This part closes the lower end of a vacuum capacitor and is one of its terminals, carrying 60 A at 13.56 MHz. Heights run from its outer face, where a strap bolts on with six M4 screws on a 58.5 mm circle, reaching 6 mm in, over a land of 51.5 to 65.5 mm diameter. A copper collar with a 71.5 mm bore seats at 12 mm. On the inner face, at 15 mm, a 0.4 mm copper strip stands on edge, 1 mm sunk, in 18 half turns of 11.5 to 30.2 mm radius about two centres 1.2 mm apart, joined by 0.5 mm straights; its outer end lines up with one screw and must be traceable from outside. The vessel is pumped out through the strip's 21 mm eye, then shut by a disc of 18 × 1.5 mm. One bar acts from outside, and 1,000 are needed a year.

The plate must conduct, seal and hold the strip upright. I turn it from OFHC copper, which brazes cleanly and gives off little gas, and silver plate the outside after brazing.

A hollow ring, 11 mm high, forms the terminal. Its M4 holes are drilled 10 mm deep in 15 mm of copper, so none reaches the vacuum. Inside the ring the floor is 4 mm thick.

A 60° V groove centres the strip on both its lower edges. It is 1.35 mm deep and leaves 2.65 mm of floor. Even if the whole floor were that thin, 1 bar over the 51.5 mm span would give about 12 MPa, which soft copper carries.

The collar fits a 71.45 mm spigot, with a 0.6 mm groove at its root for filler wire. The port is 12 mm wide, which leaves the disc a 3 mm land in its shallow seat. A drilled spot on the outside points to the strip's outer end.

The part in CadQuery (millimetres):

```python
"""Bottom plate. An end plate with the groove for the fixed spiral, and the pump-out port in its eye."""

from math import radians, tan
import cadquery as cq

EDGE = 0.3  # edge break
BRAZE_PLAY = 0.05  # on the diameter of a brazed spigot
M4, M4_PITCH = 4, 0.7
RING_D, RING_BORE, RING_H = 65.5, 51.5, 11
RING_ROOT_R, FLOOR_R = 0.8, 0.5
PLATE_D, PLATE_T, RIM_T = 72.5, 4, 1
BOLT_CIRCLE = (RING_D + RING_BORE) / 2
BOLTS = 6
BOLT_SINK_D = 4.6
BOLT_THREAD_L, BOLT_DRILL_L = 8, 10
FILLER_W = 0.6  # groove for the braze wire at the spigot's root
PORT_D = 12
DISC_SEAT_D = 18.5
DISC_SEAT_H = 0.5
INDEX_R, INDEX_D = 14, 2  # spot that points to the fixed spiral's outer end
COLLAR_SEAT_D = 71.5
STRIP_T = 0.4
GAP = 0.7
SPIRAL_R, HALF_TURNS = 11.5, 18  # middle of the strip in the first half turn
SPIRAL_FLAT = 0.5  # straight between two half turns
VEE, STRIP_SUNK = radians(60), 1  # a V groove centres the strip's edge on both flanks
SPIGOT_D = COLLAR_SEAT_D - BRAZE_PLAY
FILLER_ROOT_D = SPIGOT_D - 2 * FILLER_W
RIM_H, END_H = RING_H + RIM_T, RING_H + PLATE_T
SPIRAL_STEP, GROOVE_DEPTH = STRIP_T + GAP, STRIP_SUNK + STRIP_T / 2 / tan(VEE / 2)
SPIRAL_RADII = [SPIRAL_R + k * SPIRAL_STEP for k in range(HALF_TURNS)]
SPIRAL_ARCS = [[((-1) ** k * (x - SPIRAL_STEP / 2), (-1) ** k * SPIRAL_FLAT / 2) for x in (r, -r)] for k, r in enumerate(SPIRAL_RADII)]


def half_section(*corners):
    """The outline of a round piece, from corners given as (diameter, z)."""
    return cq.Workplane("XZ").polyline([(d / 2, z) for d, z in corners]).close()


def rims(piece, *corners):
    """The round edges of a piece at these (diameter, z)."""
    return piece.edges("%CIRCLE").filter(
        lambda e: any(abs(2 * e.radius() - d) < 1e-3 and abs(e.Center().z - z) < 1e-3 for d, z in corners)
    )


def along_spiral(*corners):
    """A section, given as corners (across, z), swept along the middle of the strip."""
    start, end = SPIRAL_ARCS[0]
    path = cq.Workplane("XY").moveTo(*start).sagittaArc(end, -SPIRAL_RADII[0])
    for (start, end), radius in zip(SPIRAL_ARCS[1:], SPIRAL_RADII[1:]):
        path = path.lineTo(*start).sagittaArc(end, -radius)
    return (
        cq.Workplane("XZ", origin=(SPIRAL_R - SPIRAL_STEP / 2, SPIRAL_FLAT / 2, 0))
        .polyline(corners)
        .close()
        .sweep(path.wire())
    )


def spiral_groove():
    """The V groove under z = 0, with round ends."""
    mouth = GROOVE_DEPTH * tan(VEE / 2)
    groove = along_spiral((-mouth, 0), (0, -GROOVE_DEPTH), (mouth, 0))
    for (x, y), across in ((SPIRAL_ARCS[0][0], -mouth), (SPIRAL_ARCS[-1][1], mouth)):
        groove = groove.union(
            cq.Workplane("XZ", origin=(x, y, 0))
            .polyline([(0, 0), (0, -GROOVE_DEPTH), (across, 0)])
            .close()
            .revolve(180, (0, 0, 0), (0, 1, 0))
        )
    return groove


def end_plate(height):
    """The mounting ring stands on z = 0; the blind holes end outside the vacuum."""
    plate = half_section(
        (0, RING_H), (RING_BORE, RING_H), (RING_BORE, 0), (RING_D, 0), (RING_D, RING_H),
        (PLATE_D, RING_H), (PLATE_D, RIM_H), (FILLER_ROOT_D, RIM_H), (FILLER_ROOT_D, RIM_H + FILLER_W),
        (SPIGOT_D, RIM_H + FILLER_W), (SPIGOT_D, height), (0, height),
    ).revolve(360, (0, 0, 0), (0, 1, 0))
    plate = rims(plate, (RING_D, RING_H)).fillet(RING_ROOT_R)
    plate = rims(plate, (RING_BORE, RING_H)).fillet(FLOOR_R)
    plate = rims(plate, (RING_BORE, 0), (RING_D, 0), (PLATE_D, RING_H), (SPIGOT_D, height)).chamfer(EDGE)
    return (
        plate.faces("<Z")
        .workplane(origin=(0, 0, 0))
        .polarArray(BOLT_CIRCLE / 2, 0, 360, BOLTS)
        .cskHole(M4, BOLT_SINK_D, 90, BOLT_THREAD_L)
        .polarArray(BOLT_CIRCLE / 2, 0, 360, BOLTS)
        .hole(M4 - M4_PITCH, BOLT_DRILL_L)
    )


plate = end_plate(END_H).cut(spiral_groove().translate((0, 0, END_H)))
plate = (
    plate.faces("<Z")
    .workplane(offset=-RING_H, origin=(0, 0, 0))
    .cboreHole(PORT_D, DISC_SEAT_D, DISC_SEAT_H)
)
plate = plate.cut(
    cq.Workplane(obj=cq.Solid.makeCone(INDEX_D / 2, 0, INDEX_D / 2, pnt=cq.Vector(INDEX_R, 0, RING_H)))
)

result = plate
```
